A hanging carrier is steadied by one wheel that runs between two floor rails, each 76 mm high. This part joins the wheel's upright axle to a post of 50 mm square tube that comes down from the carrier. With the axle as datum, the post's middle is 65 mm behind it and 5 mm to one side. The axle's flat end, 32 mm across, meets the part's underside 87 mm above the floor, and one M12 bolt from above holds it. The wheel's middle is 32 mm below that face and takes up to 3.7 kN sideways while the carrier moves a pallet across. The post will be welded on. Forty are needed each year.

The side load acts 37 mm below the middle of a 10 mm plate, so it twists the part with 3,700 × 0.037 = 137 N m. A 70 × 10 mm section in S235 sees about 64 MPa of shear from that, which is comfortable.

The plate is 133 mm long. It leaves 10 mm beside the post and 8 mm behind it for the weld. The bolt's 13.5 mm hole is 40 mm from the post's front face, so a socket fits over the head. Its flat underside stays 11 mm above the floor rails. The part is one laser-cut blank with rounded corners; a bent bracket would add nothing here.

CAD program (build123d, mm):

```python
"""Guide foot."""

from functools import cache
from build123d import *

CLEAR = {3: 3.2, 5: 5.5, 6: 6.6, 8: 9, 10: 11, 12: 13.5}  # ISO 273
CHANNEL_X = -620
POST_X = 615
GUIDE_POST = 50
GUIDE_POST_Y = -70
GUIDE_FOOT_T = 10
GUIDE_WHEEL_Y = -135


@cache
def make_guide_foot():
    reach = GUIDE_POST_Y - GUIDE_WHEEL_Y + GUIDE_POST / 2 + 8
    with BuildPart() as foot:
        with BuildSketch():
            with Locations((-POST_X - CHANNEL_X, (reach - 35) / 2)):
                RectangleRounded(GUIDE_POST + 20, reach + 35, 8)
            Circle(CLEAR[12] / 2, mode=Mode.SUBTRACT)
        extrude(amount=GUIDE_FOOT_T)
    return foot.part


result = make_guide_foot()
```
